- Inner rear wall of a granulator's hopper, down which sprues and reject mouldings slide to the throat.
- Datum: y rearward from the rotor axis, z from the floor.
- Width: between two side walls with inner faces at x ±152.
- Lower end: on a flange at z 675, flush with the throat's rear edge at y 76. Upper end: under a roof sheet at z 1,525.
- A feed slide ends at y 75.6, z 1,089.6. Scrap drops off it and needs at least 254 mm of passage everywhere.
- The hopper's outer wall is 2 mm sheet, its outer face on the line from y 185, z 748 to y 575, z 1,305, then upright. Sound foam 25 thick must fit between the two walls along the slope.
- Load: thrown mouldings up to 1 kg, and chips flung back by the knives.
- 200 a year.

Two demands pull against each other: the passage wants this wall far back, the foam wants it forward. I run the main slope parallel to the outer wall, from y 187, z 803 to y 525, z 1,286. Between the sheets 26 remain for the 25 foam, and the slide's end is 255 away.

The slope is 55° steep. Below it a shorter piece at 45° leads to the throat's edge, so nothing lies flat enough for scrap to rest on. Above z 1,286 the wall is upright, because the slope, carried on, would run into the upright part of the outer wall. Scrap drops off the slide 196 lower, so this takes nothing from its passage.

All this is one sheet of 2 mm DC01, laser cut and folded three times, so the way down has no cross seam to catch a sprue. Welded along both edges, it spans only 304 mm, and 2 mm stands up to thrown parts.

The model, in build123d:

```python
"""Rear liner."""

from math import acos, sin, tan
from build123d import *

WASHER = {6: (6.4, 12, 1.6), 8: (8.4, 16, 1.6), 10: (10.5, 20, 2), 16: (17, 30, 3)}
PLATE_T = 15
HALF = 152  # half the width of chamber, throat and mouth
CHAMBER_TOP = 652
TOP_Z = CHAMBER_TOP + PLATE_T
THROAT = (-178, 76)
SHEET = 2
HOPPER_TOP = 1527
GASKET_GAP = WASHER[10][2]
FLANGE_T = 6
FLANGE_Z = TOP_Z + GASKET_GAP + FLANGE_T
LINER_BACK = 525
LINER_NECK, LINER_SHIN, LINER_KNEE = (THROAT[1], 692), (187, 803), (LINER_BACK, 1286)


def rounded_corners(points):
    """For each corner (u, v) or (u, v, radius), its point or the three points of its arc."""
    corners, arcs = [Vector(*p[:2]) for p in points], []
    for k, (point, here) in enumerate(zip(points, corners)):
        radius = point[2] if len(point) > 2 else 0
        if not radius:
            arcs.append([here])
            continue
        back, on = (corners[k - 1] - here).normalized(), (corners[(k + 1) % len(points)] - here).normalized()
        half = acos(back.dot(on)) / 2
        leg = radius / tan(half)
        arcs.append([here + back * leg, here + (back + on).normalized() * (radius / sin(half) - radius), here + on * leg])
    return arcs


def outline(points):
    """A face from corners (u, v) or (u, v, radius)."""
    arcs, edges = rounded_corners(points), []
    for arc, following in zip(arcs, arcs[1:] + arcs[:1]):
        if len(arc) == 3:
            edges.append(Edge.make_three_point_arc(*arc))
        if (following[0] - arc[-1]).length > 1e-6:
            edges.append(Edge.make_line(arc[-1], following[0]))
    return Face(Wire(edges))


def folded(points, t, radius=None):
    """The section of a bent sheet: one face follows the points, the metal lies on their left."""
    radius, path = radius or t, [Vector(*p) for p in points]
    ways = [(b - a).normalized() for a, b in zip(path, path[1:])]
    near, far = [], []
    for here, before, after in zip(path, ways[:1] + ways, ways + ways[-1:]):
        across = Vector(-before.Y - after.Y, before.X + after.X) * (t / (1 + before.dot(after)))
        turn = before.cross(after).Z
        radii = (0, 0) if abs(turn) < 1e-9 else (radius + t, radius) if turn > 0 else (radius, radius + t)
        near.append((here.X, here.Y, radii[0]))
        far.append((here.X + across.X, here.Y + across.Y, radii[1]))
    return outline(near + far[::-1])


def pad(axis, sketch, start, end, mode=Mode.ADD, frame=Location()):
    """Extrudes a sketch along an axis; it is drawn in (y, z) for X, (x, z) for Y and (x, y) for Z."""
    plane, way = {"X": (Plane.YZ, 1), "Y": (Plane.XZ, -1), "Z": (Plane.XY, 1)}[axis]
    plane = Plane(frame * plane.offset(way * start).location)
    faces = sketch if isinstance(sketch, list) else [sketch]
    extrude([plane.location * face for face in faces], amount=way * (end - start), dir=plane.z_dir, mode=mode)


with BuildPart() as p:
    pad("X", folded([(LINER_BACK, HOPPER_TOP - SHEET), LINER_KNEE, LINER_SHIN, LINER_NECK, (THROAT[1], FLANGE_Z)], SHEET), -HALF, HALF)

result = p.part
```
